The lower end of a slat conveyor needs a guard across its nose, where the belt turns round an idler shaft and the slats sweep a radius of 101 mm. From the shaft's axis, the frame's two side plates end 104 mm out, are 480 mm apart over their outer faces, and have M8 tapped holes 84 mm out, level with the axis and 85 mm below it; above these, shelves are bent outward from the plates from 24 mm above the axis, with screws that hang down to 19 mm above it. A 30 mm roller turns 86 mm out and 84.7 mm up, level with the belt's top at 99.7 mm, and a floor pan of about 4.6 kg is fixed to the guard's back by a lip 451 mm wide, 88 to 113 mm below the axis, so that both pull straight off for cleaning out cardboard dust. Plan for 400 a year.

This guard closes the nose, carries the floor pan and comes off in one straight pull. A U of 2.66 mm S235 does that, 1 mm wider inside than the plates are outside: it is laser-cut, its two ears are bent, and it is powder-coated after the pan is welded on.

The face stands 107 mm from the shaft's axis. That is 3 mm beyond the ends of the side plates and about 6 mm clear of the slats' sweep. Its top edge is 20 mm below the belt's surface, under the path of the cartons, and clears the roller by more than 6 mm.

The ears lie outside the side plates, so nothing has to be threaded between plate and belt. Each takes two M8 screws, which can be reached from the side. Ears 480 mm apart inside, exactly what the plates measure over their outer faces, would be 0.16 mm too tight with 0.08 mm of powder on each, before any error in the bends, and would bind and scrape. The inside width is therefore 481 mm. Under the powder that leaves 0.84 mm for errors in the bends, and the screws draw the ears in by the 0.4 mm or so on each side. The ears end 14 mm above the axis, 10 mm below the bends of the roller shelves, and so slide in under them. The face reaches 111 mm below the axis, which covers nearly all of the pan's lip for its weld.

The model, in OpenSCAD:

```openscad
// Infeed cover. It wraps the ends of the side plates, close to the belt and under the roller.

$fn = 96;

GA12 = 2.66;
PLATE = 4.76;
CLEAR_8 = 9;
CHAIN_PITCH = 19.05;
TEETH = 22;
WRAP_R = TEETH * CHAIN_PITCH / (2 * PI);
DECK_Z = 33;
SHAFT_DROP = DECK_Z + WRAP_R;
FRAME_X = 240;
INSIDE_X = FRAME_X - PLATE;
NOSE_COVER_Z = [-211, -40, -20];
NOSE_SCREW_Z = [-100, -185];
INFEED_COVER_Y = [73, 107];
INFEED_EAR_Z = -86;
INFEED_SCREW_Y = 84;
EAR_PLAY = 0.5;  // between each ear and its side plate, for powder and bending errors

back = INFEED_COVER_Y[0];
face = INFEED_COVER_Y[1];
bottom = SHAFT_DROP + NOSE_COVER_Z[0];
top = SHAFT_DROP + NOSE_COVER_Z[2];
ear_top = SHAFT_DROP + INFEED_EAR_Z;
ear_x = FRAME_X + EAR_PLAY;  // inner face of an ear
corner_r = 4;
eps = 1;

// A block from y0 to y1 whose two far corners are rounded.
module bend_outline(half_width, y0, y1, radius) {
    hull() {
        translate([-half_width, y0])
            square([2 * half_width, 1]);
        for (side = [-1, 1])
            translate([side * (half_width - radius), y1 - radius])
                circle(radius);
    }
}

// Section of the bent sheet, seen from above.
module bent() {
    difference() {
        bend_outline(ear_x + GA12, back, face + GA12, 2 * GA12);
        bend_outline(ear_x, back - eps, face, GA12);
    }
}

// Front view: full width up to the top of the ears, then between the side plates.
module front() {
    translate([-ear_x - GA12 - eps, bottom - eps])
        square([2 * (ear_x + GA12 + eps), ear_top - bottom + eps]);
    hull()
        for (x = [-1, 1] * (INSIDE_X - corner_r), z = [bottom + corner_r, top - corner_r])
            translate([x, z])
                circle(corner_r);
}

// Holes under the heads of screws.
module drill(d, depth = 20) {
    for (side = [-1, 1], z = NOSE_SCREW_Z)
        translate([side * (ear_x + GA12), INFEED_SCREW_Y, SHAFT_DROP + z])
            rotate([0, side * 90, 0])
                translate([0, 0, -depth])
                    cylinder(d = d, h = depth + eps);
}

difference() {
    intersection() {
        translate([0, 0, bottom])
            linear_extrude(top - bottom + eps)
                bent();
        translate([0, face + GA12 + eps, 0])
            rotate([90, 0, 0])
                linear_extrude(face + GA12 - back + 2 * eps)
                    front();
    }
    drill(CLEAR_8);
}
```
